- Flexible front bumper of a driverless vehicle. Touching a person, it must give way, trip a switch and spring back.
- Datum: floor, centreline and the front faces of two posts.
- The posts' outer faces are at ±550, with M5 threads 16 behind the datum, heights 65 and 155. A clamp plate 28 wide, centred on the screws, holds each end; side contact edges end 31 behind the datum.
- Two cords pull on it from behind at ±255, height 110, each on an M6 screw with an eye nut. Their switches open after 3 mm either way.
- A cabinet front stands 235 ahead of the datum. A scanner's foot reaches 309 ahead, 179 high; its head reaches 318 ahead, 344 high.
- The scanner's light plane is 200 high here and must stay free.
- Contact edges below reach up to 38.
- After a touch at 0.2 m/s the vehicle runs on up to 31 mm.
- Force to trip: 100 N at most.
- 40 a year, indoors.

One springy strip can be bumper and spring together. I take polycarbonate, 5 thick: it bends far without cracking and returns, where a steel strip soft enough to trip would keep a dent.

The strip is 140 high, from 40 to 180, so it clears the contact edges below and the light plane above. Its nose stands 380 ahead of the posts, which leaves over 60 mm to the scanner. The travel to trip, which I put at 9 mm, and the run-on of 31 fit in that.

The front is bowed to a radius of 1,300 and the corners to 230, so a touch from ahead or at a corner bends the whole strip and moves a cord. I expect it to trip under 60 N; that has to be measured.

It is cut flat, then bent hot over a form, which suits 40 a year. The form's nose stands at 380, so that of the strip, 5 thick, comes off it at 385, as the cords draw the strip in by 5 to the shape drawn. The holes are drilled afterwards, 6.6 for M5 screws at the posts, to allow for spread in bending.

The part in CadQuery (millimetres):

```python
"""Bumper band. X points forward, with the posts' front faces at X = 720; Z = 0 is the floor.
The cords draw its nose in by 5, to where it is drawn. It should trip within 9 and under 60 N, and has 62 to go before a leg meets the scanner's head."""

from math import asin, cos, degrees, radians, sin
import cadquery as cq

HALF_W = 550
POST_X = 685
BAND_NOSE, BAND_BOW, BAND_CORNER, BAND_Z, BAND_H, BAND_T = 1100, 1300, 230, 40, 140, 5
BAND_SCREW_X, BAND_SCREW_ZS, BAND_CLAMP_W, BAND_BOLT_Y, BAND_BOLT_Z = POST_X + 19, (65, 155), 28, 255, 110
BAND_BACK = BAND_SCREW_X - BAND_CLAMP_W / 2
FREE = {3: 3.4, 4: 4.5, 5: 5.5, 6: 6.6, 8: 9, 10: 11, 12: 13.5}
SIDES = (-1, 1)


def polar(r, angle):
    return r * cos(radians(angle)), r * sin(radians(angle))


def bowed_band(half, back, apex, bow, corner, t, z, h):
    """A strip t thick round a bowed front; a short flat lies between its rolled bends."""
    flat, reach = 2 * t, bow - corner
    turn = asin((half - corner) / reach)
    for _ in range(3):
        turn = asin((half - corner - flat * cos(turn)) / reach)

    def block(inset):
        r = corner - inset
        ax, ay = apex - bow + (bow - inset) * cos(turn), (bow - inset) * sin(turn)
        bx, by = ax - flat * sin(turn), ay + flat * cos(turn)
        centre_x, centre_y = bx - r * cos(turn), by - r * sin(turn)
        dx, dy = polar(r, degrees(turn) / 2 + 45)
        mx, my = centre_x + dx, centre_y + dy
        cx, cy = centre_x, half - inset
        return (
            cq.Workplane("XY", origin=(0, 0, z))
            .moveTo(back, -cy)
            .lineTo(cx, -cy)
            .threePointArc((mx, -my), (bx, -by))
            .lineTo(ax, -ay)
            .threePointArc((apex - inset, 0), (ax, ay))
            .lineTo(bx, by)
            .threePointArc((mx, my), (cx, cy))
            .lineTo(back, cy)
            .close()
            .extrude(h)
        )

    return block(0).cut(block(t))


band = bowed_band(HALF_W + BAND_T, BAND_BACK, BAND_NOSE, BAND_BOW, BAND_CORNER, BAND_T, BAND_Z, BAND_H)

screw_holes = (
    cq.Workplane("XZ")
    .pushPoints([(BAND_SCREW_X, z) for z in BAND_SCREW_ZS])
    .circle(FREE[6] / 2)
    .extrude(HALF_W + 2 * BAND_T, both=True)
)
band = band.cut(screw_holes)

for s in SIDES:
    x, y = polar(BAND_BOW + 1, s * degrees(asin(BAND_BOLT_Y / BAND_BOW)))
    bolt_plane = cq.Plane(origin=(BAND_NOSE - BAND_BOW + x, y, BAND_BOLT_Z), xDir=(0, 0, 1), normal=(x, y, 0))
    band = band.cut(cq.Workplane(bolt_plane).circle(FREE[6] / 2).extrude(-(BAND_T + 3)))

result = band
```
